- Needed: 200 a year of the driven gear in a robot wrist's first reduction.
- Pinion: 34 teeth, module 2.5, 20°, on an axis 140 mm away; the ratio is 78:34.
- Datum: the face of the bearing behind the gear, z = 0. Only its inner ring, 57 mm across, may be touched; from there to 65 mm its shield is sunk 0.5 mm.
- Shaft: a steel tube, 49.98 mm outside and 35 mm inside, with a key 8 mm wide that stands 3 mm proud. A circlip holds the gear at z = 30.
- The pinion's teeth run from z = 5 to 31.
- Room: 113 mm from the axis. A larger gear ends at z = −10, and another tube, about 85 mm across, at z = 0.
- Torque 33 N m, 98 at peak, reversing; 800 rpm in fluid grease.
- Fitters must be able to draw it off. The shop cannot grind gear flanks.

The peak torque puts 98 / 0.0975 = 1,005 N on the teeth. That is modest, so wear over many reversals decides the material: 16MnCr5, turned, broached, hobbed and case-hardened. Only the bore is ground afterwards.

The 78 teeth are 24 mm wide, from z = 6 to 30, so the pinion overlaps them by 1 mm at each side. A hub 64 mm across and 6 mm long reaches the bearing's inner ring and misses the outer one. It also holds the rim clear of the neighbouring tube's end.

The bore is 49.95 mm, 0.03 mm under the shaft. At about 30 MPa the shrink fit holds 0.12 × 30 × π × 50 × 24 × 0.025 = 340 N m by friction, so the key does not hammer in its keyway. Two M8 threads, 45 mm from the axis, take a puller. They are plugged during carburising and stay soft.

CAD program (build123d, mm):

```python
"""J5 wheel."""

import math
from typing import NamedTuple
from build123d import *

class Bearing(NamedTuple):
    name: str
    bore: int
    outside: int
    width: int
    kind: str = "deep-groove ball bearing {}-2RS C3"


class Spline(NamedTuple):
    """An involute spline, centred on its flanks. tip, root and neck are the shaft's diameters; minor and major the hub's."""
    module: float
    teeth: int
    length: int

    tip = property(lambda self: self.module * (self.teeth + 2))
    root = property(lambda self: self.module * (self.teeth - 2.5))
    neck = property(lambda self: math.ceil(self.root) - 1)
    minor = property(lambda self: self.module * (self.teeth - 1))
    major = property(lambda self: self.module * (self.teeth + 2.5))


def polar(radius, angle):
    return radius * math.cos(math.radians(angle)), radius * math.sin(math.radians(angle))


STOCK = 4  # on machined faces of castings
EDGE = 1
SLIP = 0.02  # comes off a keyed seat, so that a bearing passes over it
SHRINK = {20: 0.01, 50: 0.03, 85: 0.03}
PULLER = 8
PULLER_OUT = 20
PITCH = {3: 0.5, 4: 0.7, 5: 0.8, 6: 1, 8: 1.25, 10: 1.5, 12: 1.75, 16: 2, 20: 2.5}
TAP_DRILL = {3: 2.5, 4: 3.3, 5: 4.2, 6: 5, 8: 6.8, 10: 8.5, 12: 10.2, 16: 14, 20: 17.5}
SPLINE_ANGLE = 25  # the steepest hob, where the standard has 30 degrees
TUBE_KEY, SHAFT_KEY = (8, 7, 22, 4), (6, 6, 18, 3.5)  # DIN 6885 A: width, height, length, depth in the shaft. The tubes' key is sized to their walls and 130 N m, not to their diameters
B6910 = Bearing("6910", 50, 72, 12)
MODULE, BACKLASH = 2.5, 0.1
J5_TEETH = (34, 78)
ELBOW_FACE = 24
WHEEL_HUB = 6


class Seat(NamedTuple):
    """A milled face or bore: its floor lies on plane, and all above it is cleared to height. outline: a diameter or a face."""
    name: str
    plane: Plane
    outline: object
    height: float = 3 * STOCK
    lead: float = 0  # the lead-in at the mouth of a fit
    slope: int = 45  # of the lead-in, from the axis

    def solid(self):
        if isinstance(self.outline, Face):
            return Solid.extrude(self.plane * self.outline, self.plane.z_dir * self.height)
        r = self.outline / 2
        mouth = [(r, self.height - self.lead), (r + self.lead * math.tan(math.radians(self.slope)), self.height)] if self.lead else [(r, self.height)]
        return spun([(0, 0), (r, 0), *mouth, (0, self.height)], self.plane)


class Holes(NamedTuple):
    """Drilled holes that go in from plane. A tapped one has its thread's size and depth; above: metal that may stand over the plane."""
    name: str
    plane: Plane
    points: list
    d: float
    depth: float
    thread: int = 0
    thread_depth: float = 0
    reamed: bool = False
    above: float = 0
    pitch: float = 0  # of a fine thread

    def solids(self):
        r = self.d / 2
        mouth = [(self.thread / 2, self.above), (self.thread / 2, -self.thread_depth), (r, -self.thread_depth)] if self.thread else [(r, self.above)]
        drill = spun([(0, self.above), *mouth, (r, -self.depth), (0, -self.depth - r * math.tan(math.radians(31)))])
        return [drill.moved(self.plane.location * Pos(x, y)) for x, y in self.points]


class Rim(NamedTuple):
    """A chamfer round the outside of a machined face, which lies on plane. outline: a diameter or a face."""
    plane: Plane
    outline: object
    size: float = EDGE
    name: str = "chamfer"

    def wire(self, more=0):
        wire = self.outline.outer_wire() if isinstance(self.outline, Face) else Wire.make_circle(self.outline / 2)
        return wire.offset_2d(more, Kind.ARC) if more else wire

    def solid(self):
        if isinstance(self.outline, Face):
            kept = Solid.extrude_taper(Plane.XY.offset(-self.size - 3) * Face(self.wire(3)), (0, 0, self.size + 4), 45)
            return prism(Face(self.wire(2)), -self.size - 2.5, 0.5).cut(kept).moved(self.plane.location)
        r = self.outline / 2
        return spun([(r - self.size - STOCK, STOCK), (r + self.size + 4 + STOCK, STOCK), (r + 2, -self.size - 2)], self.plane)


def tapped(name, plane, points, size, depth, above=0):
    return Holes(name, plane, points, TAP_DRILL[size], depth + 3 * PITCH[size], size, depth, above=above)


def tapped_through(name, plane, points, size, thick):
    return tapped(name, plane, points, size, thick + 2.5 * PITCH[size])


def machine(features):
    for cuts in ([f.solid() for f in features if isinstance(f, Seat)], [f.solid() for f in features if isinstance(f, Rim)], [s for f in features if isinstance(f, Holes) for s in f.solids()]):
        if cuts:
            add(cuts, mode=Mode.SUBTRACT)


def outline(points):
    """A face through corners (u, v) or (u, v, radius)."""
    edges, ends = [], []
    for k, p in enumerate(points):
        at = Vector(*p[:2])
        if len(p) > 2:
            a, b = ((Vector(*points[(k + s) % len(points)][:2]) - at).normalized() for s in (-1, 1))
            half = math.radians(a.get_angle(b)) / 2
            ends.append((at + a * (p[2] / math.tan(half)), at + b * (p[2] / math.tan(half))))
            edges.append(Edge.make_three_point_arc(ends[-1][0], at + (a + b).normalized() * (p[2] / math.sin(half) - p[2]), ends[-1][1]))
        else:
            ends.append((at, at))
    edges += [Edge.make_line(a[1], b[0]) for a, b in zip(ends, ends[1:] + ends[:1]) if (a[1] - b[0]).length > 1e-6]
    return Face(Wire(edges))


def spun(points, plane=Plane.XY):
    """The solid that a half section of (radius, height) sweeps about the plane's normal."""
    return Solid.revolve(Plane.XZ * outline(points), 360, Axis.Z).moved(plane.location)


def prism(face, start, end, plane=Plane.XY):
    return Solid.extrude(plane.offset(start) * face, plane.z_dir * (end - start))


def section_of(corners):
    """A turned piece's half section as (radius, z), from corners (diameter, z) or (diameter, z, chamfer)."""
    points = [Vector(c[0] / 2, c[1]) for c in corners]
    out = []
    for k, c in enumerate(corners):
        near = (points[k - 1], points[(k + 1) % len(points)]) if len(c) > 2 else ()
        out += [points[k] + (q - points[k]).normalized() * c[2] for q in near] or [points[k]]
    return [(round(p.X, 4), round(p.Y, 4)) for p in out]


def turn(corners):
    revolve(Plane.XZ * outline(section_of(corners)), Axis.Z)


def keyway_top(bore, key):
    """How far from the axis a hub's keyway reaches."""
    return bore / 2 + (key[1] - key[3] if len(key) > 2 else key[1]) + 0.3


def keyway(bore, start, end, key):
    width = key[0] + 0.02
    add(Solid.make_box(keyway_top(bore, key), width, end - start, Plane((0, -width / 2, start))), mode=Mode.SUBTRACT)


def half_tooth(module, teeth, radius, backlash, pressure_angle=20):
    """Half the angle that an involute tooth spans at radius."""
    pitch, pressure = module * teeth / 2, math.radians(pressure_angle)
    here = math.acos(min(1, pitch * math.cos(pressure) / radius))
    return math.degrees((math.pi * module / 2 - backlash) / (2 * pitch) + math.tan(pressure) - pressure - math.tan(here) + here)


def spur_gap(teeth):
    """A tooth gap about +x."""
    pitch = MODULE * teeth / 2
    root, form, tip = pitch - 1.25 * MODULE, pitch - 0.85 * MODULE, pitch + 1.1 * MODULE
    half = lambda r: 180 / teeth - half_tooth(MODULE, teeth, r, BACKLASH)
    flank = [(root, half(form) - math.degrees((0.17 + 2.5 / teeth) * MODULE / root)), (form, half(form)), (pitch, half(pitch)), (tip, half(tip))]
    a, b = ([Vector(*polar(r, side * h)) for r, h in flank] for side in (-1, 1))
    return Face(Wire([Edge.make_line(a[0], a[1]), Edge.make_three_point_arc(*a[1:]), Edge.make_line(a[3], b[3]), Edge.make_three_point_arc(*b[:0:-1]), Edge.make_line(b[1], b[0]), Edge.make_line(b[0], a[0])]))


def tip_of(teeth):
    return MODULE * (teeth + 2)


def spur_teeth(teeth, start, end):
    """Cuts the teeth into a turned rim between start and end."""
    gap = prism(spur_gap(teeth), start, end)
    add([gap.rotate(Axis.Z, 360 * (k + 0.5) / teeth) for k in range(teeth)], mode=Mode.SUBTRACT)


def spline_corners(spline, diameters, play):
    """The corners of a shaft's teeth, at these diameters on each flank. One tooth stands on +x."""
    flank = [(d / 2, half_tooth(spline.module, spline.teeth, d / 2, play, SPLINE_ANGLE)) for d in diameters]
    tooth = [*((r, -half) for r, half in flank), *flank[::-1]]
    return [polar(r, angle + 360 * k / spline.teeth) for k in range(spline.teeth) for r, angle in tooth]


def spline_hole(spline):
    """The outline of a hub's broach."""
    return spline_corners(spline, (spline.minor - 0.1, spline.module * spline.teeth, spline.module * (spline.teeth + 1.2), spline.major), 0)


def spline_bore(spline, start, end):
    add(prism(outline(spline_hole(spline)), start, end), mode=Mode.SUBTRACT)


def gear_section(teeth, bore, width, hub=0, hub_length=0):
    """A gear's blank with its hub first."""
    start = [(bore, 0, 0.5), (hub, 0, 0.5), (hub, hub_length), (tip_of(teeth), hub_length, 0.5)] if hub else [(bore, 0, 0.5), (tip_of(teeth), 0, 0.5)]
    return [*start, (tip_of(teeth), hub_length + width, 0.5), (bore, hub_length + width, 0.5)]


class Spur(NamedTuple):
    teeth: int
    bore: float
    width: float
    key: tuple  # or a spline
    hub: int = 0
    hub_length: float = 0

    @property
    def section(self):
        return gear_section(self.teeth, self.bore, self.width, self.hub, self.hub_length)

    @property
    def length(self):
        return self.hub_length + self.width

    @property
    def holes(self):
        """The puller threads of a gear that is shrunk on. They are plugged while it is carburised, and stay soft."""
        points = [(0, side * (round(self.bore) / 2 + PULLER_OUT)) for side in (1, -1)]
        return [tapped_through("puller threads", Plane.XY.offset(self.length), points, PULLER, self.width)] * (self.key in (TUBE_KEY, SHAFT_KEY))


def shrunk(d):
    """The bore of a hub that is shrunk onto a keyed seat."""
    return d - SLIP - SHRINK[d]


J5_WHEEL = Spur(J5_TEETH[1], shrunk(B6910.bore), ELBOW_FACE, TUBE_KEY, 64, WHEEL_HUB)
gear = J5_WHEEL

with BuildPart() as part:
    turn(gear.section)
    machine(gear.holes)
    spur_teeth(gear.teeth, gear.hub_length - 0.1, gear.length + 1)
    if isinstance(gear.key, Spline):
        spline_bore(gear.key, -1, gear.length + 1)
    else:
        keyway(gear.bore, -1, gear.length + 1, gear.key)

result = part.part
```
